A servo motor's rear shield holds the floating bearing and houses resolver and connectors. Positions run rearwards from the housing's rear face, 95 mm square, with an 82 mm bore, M4 threads at (±40.5, ±27.5) and a 3 mm dowel at (36, -36). The 6202 bearing (35 x 11) lies from -15 to -4 mm, with a 2 mm spring behind it and coils outside 51 mm diameter. A resolver, 38 mm across, stands on 0; three M3 screws hold it at 23 mm radius, 30, 150 and 270 degrees. On top sit two cable receptacles, 25.6 mm square, at x = ±15.5, z = 13, with M2.5 screws on a 19.8 mm square. Lead sockets take M3 at (-13.3, -28.4), (11.7, -29.7) and (30, -6.1), and earth takes M4 at (-30, 0). Two sockets 6.4 mm wide pass through from the stator. A cover closes it with an O-ring of 72 x 1.5 and M4 on a 100 mm circle. Peak bearing load is 320 N; 400 a year, IP54.

The receptacles set the length: 26 mm just carries their 25.6 mm bases. I turn the shield from aluminium bar, then mill it square and drill it from three sides.

The bearing sits in a hub of 42 mm, so 3.5 mm of wall fits inside the coils. Its 35 mm seat runs on to -2 mm, which leaves the spring its 2 mm. The spigot of 81.99 mm centres the shield. The dowel's hole is therefore 3.2 mm, as the pin only has to clock it.

Behind the bearing lies a chamber of 72 mm with its floor at 2.5 mm, and in that a 38 mm recess for the resolver. The floor is 7.5 mm thick, so its M3 and M4 threads go right through. A curved window 9 mm wide, from 58 to 122 degrees, lets the stator's sockets pass, and its edges are chamfered for the leads. Outside, the receptacle threads stay blind and can't leak.

The model, in FreeCAD:

```python
"""Rear shield."""

import FreeCAD as App
import Part
from FreeCAD import Vector
from math import cos, hypot, radians, sin, tan

EDGE, LEAD_IN, DRILL_POINT = 0.3, 0.5, 140
SPIGOT_PLAY = 0.01
ORING_DEPTH = 1.15
ORING_WIDTH = 2.1
CLEARANCE = {2.5: 2.7, 3: 3.4, 4: 4.5}
PITCH = {2.5: 0.45, 3: 0.5, 4: 0.7, 5: 0.8}
CORNER_ANGLES = (45, 135, 225, 315)


def polar(r, angle):
    return r * cos(radians(angle)), r * sin(radians(angle))


BODY, BODY_D = 95, 119.5
HOUSING_L = 73
SHIELD_L = 26
REAR_BEARING = (15, 35, 11)
REAR_BEARING_Z = 58
WAVE_ROOM = 2
REAR_BEARING_END = REAR_BEARING_Z + REAR_BEARING[2]
REGISTER_D, SPIGOT_L = 82, 5
TIE_M = 4
TIE_X = 40.5
TIE_Y = 27.5
TIE_SINK_D = 8
TIE_SINK = 5
DOWEL_D = 3
DOWEL_DEPTH = 5
DOWEL_AT = (36, -36)
DOWEL_PLAY = 0.2
TIE_POINTS = [(i * TIE_X, j * TIE_Y) for i in (-1, 1) for j in (-1, 1)]
SHIELD_HUB_D, SHIELD_HUB_L, SHIELD_BORE = 42, 15, 24
CHAMBER_D, CHAMBER_FLOOR = 72, 2.5
WINDOW_AT, WINDOW_W, WINDOW_FROM, WINDOW_TO = 29, 9, 58, 122
RESOLVER_D = 38
CLAMP_AT = 23
CLAMP_ANGLES = (30, 150, 270)
CLAMP_M = 3
EARTH_AT = (-30, 0)
EARTH_M = 4
CONNECTORS = {"Phase": dict(poles=3, pitch=3, angle=225, way=1), "Resolver": dict(poles=6, pitch=2, angle=314, way=-1), "Thermistor": dict(poles=2, pitch=2, angle=4, way=-1)}
SOCKET_AT = 29.5
SOCKET_END = 1.7
SOCKET_LUG_AT = 4.5
COVER_PCD = 100
COVER_M = 4
COVER_TAP, COVER_DRILL = 10, 12.5
PORT_Z, PORT_PITCH, PORT_D = 86, 31, 20
BASE_HOLES = 19.8
BASE_M = 2.5
BASE_TAP, BASE_DRILL = 6.6, 8.2


def corners(points):
    """A turned outline with its chamfers worked out, as (diameter, z)."""
    out = []
    for k, (d, z, *size) in enumerate(points):
        if not size:
            out.append((d, z))
            continue
        for d2, z2, *_ in (points[k - 1], points[(k + 1) % len(points)]):
            share = size[0] / hypot((d2 - d) / 2, z2 - z)
            out.append((d + (d2 - d) * share, z + (z2 - z) * share))
    return out


def half_section(points):
    outline = [Vector(d / 2, 0, z) for d, z in corners(points)]
    return Part.Face(Part.makePolygon(outline + outline[:1]))


def turned(points):
    return half_section(points).revolve(Vector(0, 0, 0), Vector(0, 0, 1), 360)


def blind_hole(d, depth, core, core_depth):
    """Goes down from z = 0: tapped or reamed to d, below that the drilled core and the drill's point."""
    return turned([(0, 0), (d + 2 * EDGE, 0), (d, -EDGE), (d, -depth), (core, -depth), (core, -core_depth), (0, -core_depth - core / 2 / tan(radians(DRILL_POINT / 2)))])


def tapped_hole(m, tapped, drilled):
    return blind_hole(m, tapped, m - PITCH[m], drilled)


def guide_hole(d, depth):
    return turned([(0, 0), (d + 2 * EDGE, 0), (d, -EDGE), (d, -depth), (0, -depth - d / 2 / tan(radians(DRILL_POINT / 2)))])


def socket_length(poles, pitch, **_):
    return poles * pitch + 2 * SOCKET_END


def socket_place(angle, way, **_):
    """On the chamber's floor, with the socket's y toward its fixing lug."""
    return App.Placement(Vector(*polar(SOCKET_AT, angle), 0), App.Rotation(Vector(0, 0, 1), angle + 90 - 90 * way))


SHIELD_SEAT_Z = REAR_BEARING_END + WAVE_ROOM - HOUSING_L
SHIELD_NOSE = [(SHIELD_HUB_D, -SHIELD_HUB_L, LEAD_IN), (SHIELD_HUB_D, -SPIGOT_L), (REGISTER_D - SPIGOT_PLAY, -SPIGOT_L, LEAD_IN), (REGISTER_D - SPIGOT_PLAY, 0)]
FLOATING_SEAT_D = REAR_BEARING[1]  # H6 for the 6202, whose outer ring slides in it
SHIELD_SEAT = [(FLOATING_SEAT_D, -SHIELD_HUB_L, LEAD_IN), (FLOATING_SEAT_D, SHIELD_SEAT_Z), (SHIELD_BORE, SHIELD_SEAT_Z)]
SHIELD_CHAMBER = [
    (CHAMBER_D + 2 * ORING_WIDTH, SHIELD_L), (CHAMBER_D + 2 * ORING_WIDTH, SHIELD_L - ORING_DEPTH), (CHAMBER_D, SHIELD_L - ORING_DEPTH, EDGE),
    (CHAMBER_D, CHAMBER_FLOOR), (RESOLVER_D, CHAMBER_FLOOR, EDGE), (RESOLVER_D, 0)]
PORTS = [(side * PORT_PITCH / 2, PORT_Z - HOUSING_L) for side in (-1, 1)]
BASE_POINTS = [(x + i * BASE_HOLES / 2, z + j * BASE_HOLES / 2) for x, z in PORTS for i in (-1, 1) for j in (-1, 1)]
COVER_POINTS = [polar(COVER_PCD / 2, a) for a in CORNER_ANGLES]
CLAMP_POINTS = [polar(CLAMP_AT, a) for a in CLAMP_ANGLES]
SOCKET_POINTS = [tuple(socket_place(**c).multVec(Vector(0, socket_length(**c) / 2 + SOCKET_LUG_AT, 0)))[:2] for c in CONNECTORS.values()]


def window_face():
    """The leads' window, a slot along an arc, on the chamber's floor."""
    def at(r, angle):
        return Vector(*polar(r, angle), CHAMBER_FLOOR)

    inner, outer = WINDOW_AT - WINDOW_W / 2, WINDOW_AT + WINDOW_W / 2
    middle = (WINDOW_FROM + WINDOW_TO) / 2
    first_end = at(WINDOW_AT, WINDOW_FROM) + Vector(*polar(WINDOW_W / 2, WINDOW_FROM - 90), 0)
    last_end = at(WINDOW_AT, WINDOW_TO) + Vector(*polar(WINDOW_W / 2, WINDOW_TO + 90), 0)
    arcs = [
        Part.Arc(at(outer, WINDOW_FROM), at(outer, middle), at(outer, WINDOW_TO)),
        Part.Arc(at(outer, WINDOW_TO), last_end, at(inner, WINDOW_TO)),
        Part.Arc(at(inner, WINDOW_TO), at(inner, middle), at(inner, WINDOW_FROM)),
        Part.Arc(at(inner, WINDOW_FROM), first_end, at(outer, WINDOW_FROM)),
    ]
    return Part.Face(Part.Wire([arc.toShape() for arc in arcs]))


shield = Part.makeBox(BODY, BODY, SHIELD_L, Vector(-BODY / 2, -BODY / 2, 0))
shield = shield.common(Part.makeCylinder(BODY_D / 2, SHIELD_L))
shield = shield.makeChamfer(EDGE, [e for e in shield.Edges if e.BoundBox.ZLength < 0.01])

# spigot, bearing seat, resolver chamber and the leads' window
shield = shield.fuse(turned([(SHIELD_BORE, 0), *SHIELD_SEAT[::-1], *SHIELD_NOSE])).removeSplitter()
shield = shield.cut(turned([(0, SHIELD_L), *SHIELD_CHAMBER, (0, 0)])).removeSplitter()
shield = shield.cut(window_face().extrude(Vector(0, 0, -CHAMBER_FLOOR - SPIGOT_L)))
window_rims = [
    e for e in shield.Edges
    if e.CenterOfMass.y > WINDOW_AT / 2
    and min(abs(e.CenterOfMass.z - CHAMBER_FLOOR), abs(e.CenterOfMass.z + SPIGOT_L)) < 0.001]
shield = shield.makeChamfer(LEAD_IN, window_rims)

holes = []
for x, y in CLAMP_POINTS + SOCKET_POINTS:
    holes.append(Part.makeCylinder(CLAMP_M / 2, CHAMBER_FLOOR + SPIGOT_L, Vector(x, y, -SPIGOT_L)))
holes.append(Part.makeCylinder(EARTH_M / 2, CHAMBER_FLOOR + SPIGOT_L, Vector(*EARTH_AT, -SPIGOT_L)))
for x, y in TIE_POINTS:
    holes.append(Part.makeCylinder(CLEARANCE[TIE_M] / 2, SHIELD_L, Vector(x, y, 0)))
    holes.append(Part.makeCylinder(TIE_SINK_D / 2, TIE_SINK, Vector(x, y, SHIELD_L - TIE_SINK)))
cover_hole = tapped_hole(COVER_M, COVER_TAP, COVER_DRILL)
for x, y in COVER_POINTS:
    holes.append(cover_hole.translated(Vector(x, y, SHIELD_L)))
dowel_hole = guide_hole(DOWEL_D + DOWEL_PLAY, DOWEL_DEPTH).rotated(Vector(0, 0, 0), Vector(1, 0, 0), 180)
holes.append(dowel_hole.translated(Vector(*DOWEL_AT, 0)))

# ports and screw holes for the two receptacles
for x, z in PORTS:
    holes.append(Part.makeCylinder(PORT_D / 2, BODY / 2, Vector(x, 0, z), Vector(0, 1, 0)))
base_hole = tapped_hole(BASE_M, BASE_TAP, BASE_DRILL).rotated(Vector(0, 0, 0), Vector(1, 0, 0), -90)
for x, z in BASE_POINTS:
    holes.append(base_hole.translated(Vector(x, BODY / 2, z)))

result = shield.cut(holes).removeSplitter()
Part.show(result)
```
